Close the service opening under the two track drives of a small tracked sprayer, so that mechanics can reach motors and brakes from below. Lengths count rearward from the sprocket axis, heights from the ground. The opening runs from -96 to 330 mm between two belly plates whose undersides are at 68 mm; the side plates' lower edges are at the same height and 340 mm apart outside. The track frames are bolted flat against the outsides of the side plates, and from 56 mm rearward their inner legs hang down to 65 mm. The gearboxes hang down to 61 mm. M8 weld nuts sit in the belly plates at -111 and 345 mm, three in each row, on the centre line and 120 mm to either side. The machine slides over stones and mud in both directions, and nothing may hang lower than 50 mm. Make 400 a year.

A flat cover would foul the gearboxes, which reach 7 mm below the belly. So the pan is a shallow dish: its floor is 10 mm deeper than its end flanges, which leaves 3 mm under the gearboxes and 56 mm to the ground.

It is one sheet of 2 mm DC01, laser cut, folded and powder coated. Front and rear, the floor rises over 20 mm in a ramp, so stones push the machine up rather than catch an edge. Beyond each ramp a 30 mm flange lies flat under the belly plate, with three 9 mm holes for the M8 bolts.

Along the sides, low rims are folded up beneath the side plates and stop 0.3 mm short of them. They stiffen the long edges and keep most of the mud out. The top 2.7 mm of the rims must go up between the legs of the track frames, which are 340 mm apart. Rims as wide as that would leave no play for folding errors and paint, so they measure 338 mm outside, which gives 1 mm a side and keeps them beneath the side plates. The rims end 10 mm before the ramps, so the folds do not run into each other.

The model, in build123d:

```python
"""Belly pan. With it off, the motors' plugs and brakes lie open, and each gearmotor drops straight out."""

import math
from build123d import *

SIDES = (-1, 1)  # left, right
ADD = Mode.ADD
CUT = Mode.SUBTRACT
PLAY = 0.3  # a side, where cut, folded or welded pieces go into each other
CLEAR = {3: 3.4, 4: 4.5, 5: 5.5, 6: 6.6, 8: 9, 10: 11, 12: 13.5, 20: 21}  # clearance holes, ISO 273
BELLY_T = 2
CHASSIS_Y = 170
CHASSIS_LOW = 68
PAN_X, PAN_DEPTH, PAN_LAP, PAN_RAMP = (-96, 330), 10, 30, 20  # the hatch under the track drives
PAN_PLAY = 1  # a side, between the rims and the legs of the track frames
PAN_BOLTS = [(x + s * PAN_LAP / 2, y) for s, x in zip(SIDES, PAN_X) for y in (-120, 0, 120)]
PLANES = {"x": Plane.YZ, "y": Plane.XZ, "z": Plane.XY}  # sketches in (y, z), (x, z) and (x, y)


def corners(points):
    """Each corner as (start, middle of its arc, end). A third number rounds it, or chamfers it if negative."""
    spots, out = [Vector(*p[:2]) for p in points], []
    for k, p in enumerate(points):
        here, size = spots[k], p[2] if len(p) > 2 else 0
        u, v = (spots[k - 1] - here).normalized(), (spots[(k + 1) % len(spots)] - here).normalized()
        half = math.radians(u.get_angle(v)) / 2
        leg = size / math.tan(half) if size > 0 else -size
        out.append((here + u * leg, here + (u + v).normalized() * (size / math.sin(half) - size) if size > 0 else None, here + v * leg))
    return out


def outline(points):
    """A flat face through corner points."""
    ends, edges = corners(points), []
    for (start, middle, end), following in zip(ends, ends[1:] + ends[:1]):
        if middle is not None:
            edges.append(Edge.make_three_point_arc(start, middle, end))
        elif (end - start).length > 1e-6:
            edges.append(Edge.make_line(start, end))
        if (following[0] - end).length > 1e-6:
            edges.append(Edge.make_line(end, following[0]))
    return Face(Wire(edges))


def folded(points, t, r=None):
    """The section of a folded sheet: one face runs through the points, the metal lies to their left."""
    r, spots = r or t, [Vector(*p) for p in points]
    ways = [(b - a).normalized() for a, b in zip(spots, spots[1:])]
    near, far = [], []
    for p, u, v in zip(spots, ways[:1] + ways, ways + ways[-1:]):
        turn, left = u.cross(v).Z, Vector(-u.Y - v.Y, u.X + v.X) * (t / (1 + u.dot(v)))
        radii = (0, 0) if abs(turn) < 1e-9 else (r + t, r) if turn > 0 else (r, r + t)
        near.append((p.X, p.Y, radii[0]))
        far.append((p.X + left.X, p.Y + left.Y, radii[1]))
    return near + far[::-1]


def prism(axis, shape, start, end, mode=ADD, edge=0):
    """Extrudes an outline along an axis or a plane's normal; edge rounds its far end."""
    plane, way = PLANES.get(axis, axis) if isinstance(axis, str) else axis, -1 if axis == "y" else 1
    solid = Solid.extrude(plane.offset(way * start) * (outline(shape) if isinstance(shape, list) else shape), plane.z_dir * way * (end - start))
    if edge:
        solid = solid.fillet(edge, solid.faces().sort_by(Axis(plane.origin, plane.z_dir * way * (end - start)))[-1].edges())
    add(solid, mode=mode)


def holes(axis, centres, d, start=-2000, end=2000, mode=CUT):
    """Round holes along an axis; with mode ADD, bosses."""
    plane, way = PLANES[axis], -1 if axis == "y" else 1
    first = plane.offset(min(way * start, way * end))
    add([Solid.make_cylinder(d / 2, abs(end - start), first.shift_origin(first.from_local_coords(c))) for c in centres], mode=mode)


(front, rear), top, half = PAN_X, CHASSIS_LOW - BELLY_T, CHASSIS_Y - 3 * BELLY_T
low, rim, side = top - PAN_DEPTH, CHASSIS_LOW - PLAY, CHASSIS_Y - PAN_PLAY
with BuildPart() as pan:
    prism("y", folded([(front - PAN_LAP, top), (front, top), (front + PAN_RAMP, low), (rear - PAN_RAMP, low), (rear, top), (rear + PAN_LAP, top)],
                      BELLY_T), -half, half)
    prism("x", folded([(-side, rim), (-side, low), (side, low), (side, rim)], BELLY_T), front + PAN_RAMP + 10,
          rear - PAN_RAMP - 10)
    holes("z", PAN_BOLTS, CLEAR[8])

result = pan.part
```
